Sits between a screw's bearing and the motor of an electric gripper. It holds the bearing in the housing and puts the motor on the same axis. Datum: the bearing's rear face; distances run rearward.

- Bearing: 28 mm across, standing 3 mm out of the housing's floor. Only its outer ring, beyond 24 mm, may be touched. Thrust up to 850 N.
- Housing floor at -3: four M3 threads at radius 19, on the two cross axes. The recess is 51 across and ends at 5.
- Motor: face at 7, with a pilot 21.97 mm across and 2 high. Centre it within 0.05 mm.
- A plate with a 32 mm bore lies from 5 to 7.
- Motor screw heads, 5.5 across, reach forward to 2 at ±15.5, ±15.5.
- A lock nut 22 across turns inside, from 0 to 4.
- Volume: 3,000 a year.

Two seats must share one axis, so this is a turned ring of 6061-T6 with both seats bored in one chucking. The front seat is 28 mm across and takes 2.6 mm of the bearing. The floor is 3 mm away, so a 0.4 mm gap remains and the four screws press on the bearing alone.

The bore behind is 24.5 mm, which bears only on the outer ring and clears the 22 mm lock nut by 1.25 mm all round. At the rear a 22 mm seat takes the motor's pilot. The ring ends 0.4 mm short of the motor's face, so it can't push the motor off its plate, and 1.6 mm of the pilot is inside it.

The flange is 46 mm across and 4 mm thick; its rear is at 1.4 mm, 0.6 mm clear of the motor's screw heads. The boss behind it is 31 mm across and passes the plate's bore.

CAD program (FreeCAD, mm):

```python
"""Guide ring. z = 0 is the flange's front; it takes the bearing there, and the motor's pilot at the other end.

z runs forward, and the bearing's rear face lies at z = -2.6: a distance d in the brief is z = -2.6 - d here.
BEARING_FRONT, BEARING_REAR, RING_FRONT and MOTOR_FACE count from the housing's front face instead.
"""

import FreeCAD as App
import Part
from FreeCAD import Vector

EDGE = 0.4  # broken edges and lead-ins
BODY_L = 57
HEAD_ROOM_DEPTH = 8
BEARING_D = 28
BEARING_W = 12
BEARING_FRONT = -40
BEARING_REAR = BEARING_FRONT - BEARING_W
LAND_D = 24.5
RING_FLANGE_D, RING_FLANGE_T, RING_BOSS_D = 46, 4, 31
RING_GAP = 0.4  # to the body and to the motor's face
RING_FRONT = -BODY_L + HEAD_ROOM_DEPTH - RING_GAP
RING_SCREWS = [(19 * x, 19 * y) for x, y in ((1, 0), (0, 1), (-1, 0), (0, -1))]
PILOT_SEAT_L = 2
PLATE_T = 2
MOTOR_FACE = -BODY_L - PLATE_T
RING_L = RING_FRONT - MOTOR_FACE - RING_GAP
PILOT_D = 22
M3_CLEAR = 3.4

flange, boss, seat, land, pilot = RING_FLANGE_D / 2, RING_BOSS_D / 2, BEARING_D / 2, LAND_D / 2, PILOT_D / 2
shoulder, step = BEARING_REAR - RING_FRONT, PILOT_SEAT_L - RING_L
profile = [(seat + EDGE, 0), (flange - EDGE, 0), (flange, -EDGE), (flange, -RING_FLANGE_T), (boss, -RING_FLANGE_T),
           (boss, EDGE - RING_L), (boss - EDGE, -RING_L), (pilot + EDGE, -RING_L), (pilot, EDGE - RING_L), (pilot, step),
           (land, step), (land, shoulder), (seat, shoulder), (seat, -EDGE)]
points = [Vector(r, 0, z) for r, z in profile]
ring = Part.Face(Part.makePolygon(points + points[:1])).revolve(Vector(0, 0, 0), Vector(0, 0, 1), 360)
holes = [Part.makeCylinder(M3_CLEAR / 2, RING_FLANGE_T + 2, Vector(x, y, -RING_FLANGE_T - 1)) for x, y in RING_SCREWS]
ring = ring.cut(holes)

result = ring
Part.show(result)
```
